This propeller turns anticlockwise, seen from above, on a five-inch racing quadcopter. It should give 14.5 N at 30,000 rpm.

Heights are from its seat, a flat face 8.6 mm across on top of the motor's bell. The bell is 28.6 mm wide and falls away below the seat. The shaft is 5 mm, plain for the first 5.2 mm and threaded above. A lock nut with an 11.2 mm flange clamps the hub, whose top must be at 7 mm. The next propeller's axis is 136 mm away, and the two discs must not touch.

Pilots clip gates, so blades should bend before they shatter. Our moulders can't fill blades thinner than 0.9 mm, except where they taper to their edges. We need 800 a year of this hand, and they must be cheap: they are the part that wears out first.

Polycarbonate bends a long way before it breaks, and moulding makes a twisted blade cheaply. Three blades reach a radius of 65.5 mm, which leaves 5 mm between neighbouring discs.

At 30,000 rpm each blade of about 1 g, centred 29 mm out, pulls with 0.001 x 0.029 x 3142² = 290 N. Over some 22 mm² near the root that is 13 MPa, before bending. So the blades thicken from 0.9 mm at the tip to 2.8 mm at 8 mm radius, and a 1.5 mm blend runs round each root, as polycarbonate cracks from sharp corners. The edges taper to 0.15 mm in front and 0.3 mm behind, where the mould parts.

The hub is 13.4 mm across and 7 mm high. A straight 2.8 mm land of 5.04 mm bore centres it on the plain shaft; above that the bore opens by 0.17 mm, as draft. Nine hollows under the nut's flange thin the hub's heavy wall. The underside is cut flat at the seat, so nothing reaches down to the bell.

The model, in build123d:

```python
"""Propeller CCW."""

import functools
import math
from build123d import *

HUB_D, HUB_H, HUB_DRAFT = 13.4, 7, 0.7
HUB_BORE, HUB_LAND = 5.04, 2.8  # standard 5 mm propeller bore; its straight land centres it on the plain part of the shaft
HUB_CORES, HUB_CORE_D, HUB_CORE_DEEP = 9, 1.8, 5.5  # hollows under the nut's flange
BLADES, CAMBER = 3, 0.045
ROOT_BLEND = 1.5  # all round each blade's root: polycarbonate cracks from a sharp corner
NOSE_LAND, TRAILING_EDGE = 0.15, 0.3  # the mould parts on these two lands
BLADE_WALL, TIP_T = 1, 0.9  # the least that fills in polycarbonate: a blade keeps it until it tapers to its edges
BLADE = [  # radius; leading edge across, high; trailing edge across, high; thickness
    (4, 4.2, 5.3, -3.6, 1.3, 4.2), (8, 6.0, 6.1, -3.9, 0.8, 2.8), (13, 7.5, 6.6, -4.6, 0.6, 2.1), (20, 9.0, 7.0, -5.4, 0.8, 1.75),
    (30, 10.4, 7.0, -4.6, 1.9, 1.5), (40, 10.4, 6.4, -2.8, 2.7, 1.25), (50, 9.1, 5.4, -1.3, 3.1, BLADE_WALL), (57, 7.5, 4.6, -0.4, 3.1, TIP_T),
    (62, 5.5, 4.0, -0.1, 3.1, TIP_T), (65.4, 3.0, 3.5, 0, 3.1, TIP_T)]
DOWN = (Align.CENTER, Align.CENTER, Align.MAX)


def outline(corners):
    """A face through corners (x, y, radius), each rounded by its radius."""
    with BuildSketch(mode=Mode.PRIVATE) as sketch:
        with BuildLine():
            points = [Vector(x, y) for x, y, _ in corners]
            if sum(a.cross(b).Z for a, b in zip(points, points[1:] + points[:1])) < 0:
                points, corners = points[::-1], corners[::-1]
            ends = []
            for k, (p, (_, _, r)) in enumerate(zip(points, corners)):
                back, on = (points[k - 1] - p).normalized(), (points[(k + 1) % len(points)] - p).normalized()
                reach = r / math.tan(math.radians(back.get_angle(on) / 2))
                ends.append((p + back * reach, p + on * reach))
                if r:
                    TangentArc(*ends[-1], tangent=-back)
            for (_, a), (b, _) in zip(ends, ends[1:] + ends[:1]):
                Line(a, b)
        make_face()
    return sketch.sketch


def turned(points):
    """The half section (radius, z) of a round piece, ready to revolve."""
    return Plane.XZ * outline([(*p, 0)[:3] for p in points])


CHORD_STATIONS = (0, 0.025, 0.1, 0.3, 0.5, 0.75, 0.88, 0.95, 1)  # from the leading edge
CHORD_FULLNESS = (0, 0.44, 0.78, 1, 0.88, 0.52, 0.28, 0.12, 0)  # as on a NACA four-digit section
WALL_FULLNESS = (0, 0.55, 0.92, 1, 1, 1, 0.92, 0.62, 0)
CHORD_RUN = [math.sqrt(s) for s in CHORD_STATIONS]  # a spline at this pace rounds the nose


def blade_line(row, face):
    """Points across the blade at one radius: face 1 is its back, -1 its underside, 0 its middle line."""
    r, y0, z0, y1, z1, thick = row
    lands = [NOSE_LAND + (TRAILING_EDGE - NOSE_LAND) * s for s in CHORD_STATIONS]
    depths = [land + max((thick - land) * full, (min(thick, BLADE_WALL) - land) * least) for land, full, least in zip(lands, CHORD_FULLNESS, WALL_FULLNESS)]
    return [Vector(r, y0 + (y1 - y0) * s, z0 + (z1 - z0) * s + 4 * CAMBER * (y0 - y1) * s * (1 - s) + face * depth / 2) for s, depth in zip(CHORD_STATIONS, depths)]


def blade_section(row):
    back, under = blade_line(row, 1), blade_line(row, -1)
    spline = lambda points: Edge.make_spline(points, parameters=CHORD_RUN)
    return Face(Wire([spline(back), Edge.make_line(back[-1], under[-1]), spline(under), Edge.make_line(under[0], back[0])]))


@functools.cache
def make_propeller_ccw():
    taper, run_out = HUB_H * math.tan(math.radians(HUB_DRAFT)), 2 * ROOT_BLEND  # under the trailing edges the blends run out through the seat
    hub = [(HUB_BORE / 2, -run_out), (HUB_D / 2 + taper * run_out / HUB_H, -run_out), (HUB_D / 2 - taper, HUB_H, 0.5), (HUB_BORE / 2 + taper, HUB_H), (HUB_BORE / 2, HUB_LAND)]
    blade = loft([blade_section(row) for row in BLADE])
    with BuildPart() as propeller:
        revolve(turned(hub).rotate(Axis.Z, 180), Axis.Z)
        with PolarLocations(0, BLADES):
            add(blade)
        fillet([e for e in propeller.edges().filter_by(GeomType.BSPLINE) if math.hypot(e.center().X, e.center().Y) < HUB_D], ROOT_BLEND)
        split(bisect_by=Plane.XY)
        with Locations((0, 0, HUB_H)), PolarLocations((HUB_D + HUB_BORE) / 4, HUB_CORES, 180 / HUB_CORES):
            Cone(HUB_CORE_D / 2 - taper, HUB_CORE_D / 2, HUB_CORE_DEEP, align=DOWN, mode=Mode.SUBTRACT)
    return propeller.part


result = make_propeller_ccw()
```
